This is the upper half of the gear case in a toy robot's foot. The datum is the case's seam at axle height, with x toward the heel, y across and z up. In the seam lie a motor (15 × 25 × 20 mm in x, y, z) at x = −13.5 with its face at y = −6 and its lead at the tail, a 6 mm nose 1.6 mm long and a pinion 6.2 mm across that reaches y = 4.5; two gears 20.7 mm across and 6.5 mm long on 2 mm pins at x = −1 and 11.5, from y = −3.5 and 0, the pins 12 mm long and starting 2.75 mm before them; and an axle at x = 24 with a like gear and its clutch at y = 3.5 to 8.9, a 6.2 mm spring beyond them up to y = 17.4, and 6.4 mm journals. Wheels begin at y = ±24.1. Roller pins, 2 mm thick and 12 mm long, lie in open slots at x = −52, y = ±20, z = −9, and carry rollers 12 mm across and 7 mm wide. Cross bosses 8 mm thick pass at x = −66 and 51. The lower half has screw posts at (−52, ±8.5), (13.5, ±18.5) and (34.5, ±18.5). The floor pushes up with as much as 17 N. Make 100,000 a year.

The floor lifts axle and rollers against this lid, so it is a bearing cap as well as a cover. Six 2.6 mm screws hold it down, four of them beside the axle and two between the rollers.

I mould it in ABS: a 1.8 mm flange with 1.5 mm domes that follow each gear at a little under 0.4 mm. The journals run in half-round seats of 6.55 mm in the end walls, which stop 0.3 mm short of the wheels at the seam. Even 17 N on two seats 1.5 mm long is only 17/(2 × 6.4 × 1.5) = 0.9 MPa.

The rollers sit 11.5 mm outside their screws. Two ribs therefore run across the lid there, up to 6.5 mm above the seam, and four legs reach down to within 0.03 mm of the roller pins. Half-round arches of 8.5 mm clear the cross bosses. A slot open to the seam lets the motor go in with its lead already on. The core draws every room downward, with no slide.

CAD program (CadQuery, mm):

```python
"""Gear lid. Closes the gear case. The robot's weight bears on it at the axle's journals and the rollers' pins, so it is screwed down beside each."""

import math
import cadquery as cq

RIB_DRAFT = 0.6
SCREWS = {2.6: (2.1, 2.9, 5.4, 5.6, 5.2, 3.0, 8), 2.2: (1.75, 2.4, 4.7, 4.8, 4.4, 2.6, 6.5)}
AXLE_Z = 15
FOOT_SCREWS = ((-66, AXLE_Z), (51, AXLE_Z))
PIN_D = 2
CASE_WALL = 1.5
MOTOR_WIDE = 20
MOTOR_LONG = 25
MOTOR_NOSE = 6
MOTOR_SHAFT = 9.5
AXLE_X, FOOT_PITCH, FOOT_STEP, FOOT_FACE, FOOT_MOTOR_Y = 24, 12.5, 3.5, 2.5, -6
WHEEL_Y = 25
WHEEL_HUB = 6.4
HUB_PLAY = 0.15  # across
ROLLER_X = -52
ROLLER_Y = 20
ROLLER_D = 12
ROLLER_WIDE = 7
LID_SCREWS = [(x, way * y) for x, y in ((ROLLER_X, 8.5), (AXLE_X - 10.5, 18.5), (AXLE_X + 10.5, 18.5)) for way in (1, -1)]
FOOT_DOG = (5, 3, 1, 5)


def slab(x0, x1, y0, y1, z0, z1):
    """A rib or pocket along z: that rectangle at z0, opening by its draft toward z1."""
    high = abs(z1 - z0)
    g = high * math.tan(math.radians(RIB_DRAFT))
    low, top = (0, g) if z1 > z0 else (g, 0)
    wide, long, e = abs(x1 - x0) + 2 * low, abs(y1 - y0) + 2 * low, top - low
    return (
        cq.Workplane("XZ", origin=((x0 + x1) / 2, (y0 + y1) / 2, min(z0, z1)))
        .wedge(wide, high, long, -e, -e, wide + e, long + e, centered=(True, False, True))
    )


def rod(x, y0, y1, d):
    """A cylinder along y, with its axis in the seam."""
    return cq.Workplane("XZ", origin=(x, y1, 0)).circle(d / 2).extrude(y1 - y0)


AXLE_GEAR_Y = FOOT_STEP
FOOT_CLUTCH_Y = AXLE_GEAR_Y + FOOT_FACE + FOOT_DOG[2] - 0.1


def drum(x, y0, y1, r, wall):
    """The room of a gear above the seam; with a wall, the case round it."""
    y0, y1, r = y0 - wall, y1 + wall, r + wall
    return rod(x, y0 - 1, y1 + 1, 2 * r).intersect(slab(x - r - 1, x + r + 1, y0, y1, r + 0.5, 0))


def pocket(x0, x1, y0, y1, deep, wall):
    return slab(x0 - wall, x1 + wall, y0 - wall, y1 + wall, deep + wall, 0)


FOOT_SHAFTS = [AXLE_X - k * FOOT_PITCH for k in (3, 2, 1)]  # motor, first gear, second gear
FOOT_GEAR_Y = (-FOOT_STEP, 0)
FOOT_GEAR_LONG = FOOT_FACE + FOOT_STEP + 0.5


def foot_rooms(wall):
    """Gears, clutch and motor. The rooms of gears and clutch are round and the motor's are square."""
    motor, first, second = FOOT_SHAFTS
    spans = [(x, y - 0.2, y + FOOT_GEAR_LONG + 0.2, 10.7) for x, y in zip((first, second), FOOT_GEAR_Y)]
    spans += [
        (AXLE_X, AXLE_GEAR_Y - 0.55, FOOT_CLUTCH_Y + 0.5, 10.75),
        (AXLE_X, 2, WHEEL_Y - 2.8, 5.6),
        (AXLE_X, 2.8 - WHEEL_Y, 3, 3.6),
        (motor, FOOT_MOTOR_Y + 1.7, FOOT_MOTOR_Y + MOTOR_SHAFT + 1.6, 3.6),
    ]
    tail = FOOT_MOTOR_Y - MOTOR_LONG
    boxes = [
        (motor - 7.55, motor + 7.55, tail - 0.1, FOOT_MOTOR_Y + 0.05, MOTOR_WIDE / 2 + 0.05),
        (motor - 5.4, motor + 5.4, tail - 4.5, tail + 1, 7),
    ]
    return [drum(*span, wall) for span in spans] + [pocket(*b, wall) for b in boxes]


def foot_seats():
    """Where pins, the axle's journals, the motor's nose and the foot's cross bosses lie in the seam."""
    motor, first, second = FOOT_SHAFTS
    seats = [rod(x, y - 2.95, y + 9.45, PIN_D + 0.01) for x, y in zip((first, second), FOOT_GEAR_Y)]
    seats += [rod(AXLE_X, -30, 30, WHEEL_HUB + HUB_PLAY), rod(motor, FOOT_MOTOR_Y - 1, FOOT_MOTOR_Y + 3, MOTOR_NOSE + 0.1)]
    return seats + [rod(x, -16, 16, 8.5) for x, _ in FOOT_SCREWS]


def pin_blocks(tip, foot):
    return [slab(x - 1.9, x + 1.9, y - 4.2, y + 10.7, tip, foot) for x, y in zip(FOOT_SHAFTS[1:], FOOT_GEAR_Y)]


ROLLER_Z = ROLLER_D / 2 - AXLE_Z
ROLLER_CHEEKS = [hand * (ROLLER_Y + way * (ROLLER_WIDE / 2 + 0.3)) for hand in (1, -1) for way in (1, -1)]


def foot_wire_way():
    """Open to the seam, so that the motor goes in with its lead on."""
    tail = FOOT_MOTOR_Y - MOTOR_LONG
    return slab(FOOT_SHAFTS[0] - 1.5, FOOT_SHAFTS[0] + 1.5, tail - 8, tail - 1.1, 12, -0.1)


toe, heel = (x for x, _ in FOOT_SCREWS)
edge = [(toe - 5.6, 10), (ROLLER_X - 5, 10), (ROLLER_X - 5, 27), (ROLLER_X + 5, 27), (ROLLER_X + 12, 10), (AXLE_X - 20, 10), (AXLE_X - 14, 22), (AXLE_X + 14, 22),
        (AXLE_X + 20, 10), (heel + 5.6, 10)]
lid = cq.Workplane("XY").polyline([(x, -y) for x, y in edge] + edge[::-1]).close().extrude(CASE_WALL + 0.3)

walls = [*foot_rooms(CASE_WALL), *pin_blocks(2.6, 0), *(drum(x, -8.5, 8.5, 4.25, CASE_WALL) for x in (toe, heel))]
ribs = [slab(x - 0.7, x + 0.7, -24, 24, 6.5, 1) for x in (ROLLER_X - 3.7, ROLLER_X + 3.7)]
ribs += [
    slab(ROLLER_X - 0.85, ROLLER_X + 0.85, y - 0.05, y + math.copysign(1.9, abs(y) - ROLLER_Y) * math.copysign(1, y), ROLLER_Z + 1.03, 0.5)
    for y in ROLLER_CHEEKS
]
for body in walls + ribs:
    lid = lid.union(body)

for room in [*foot_rooms(0), *foot_seats(), foot_wire_way()]:
    lid = lid.cut(room)
lid = lid.cut(cq.Workplane("XY", origin=(0, 0, -1)).pushPoints(LID_SCREWS).circle(SCREWS[2.6][1] / 2).extrude(6))

result = lid
```
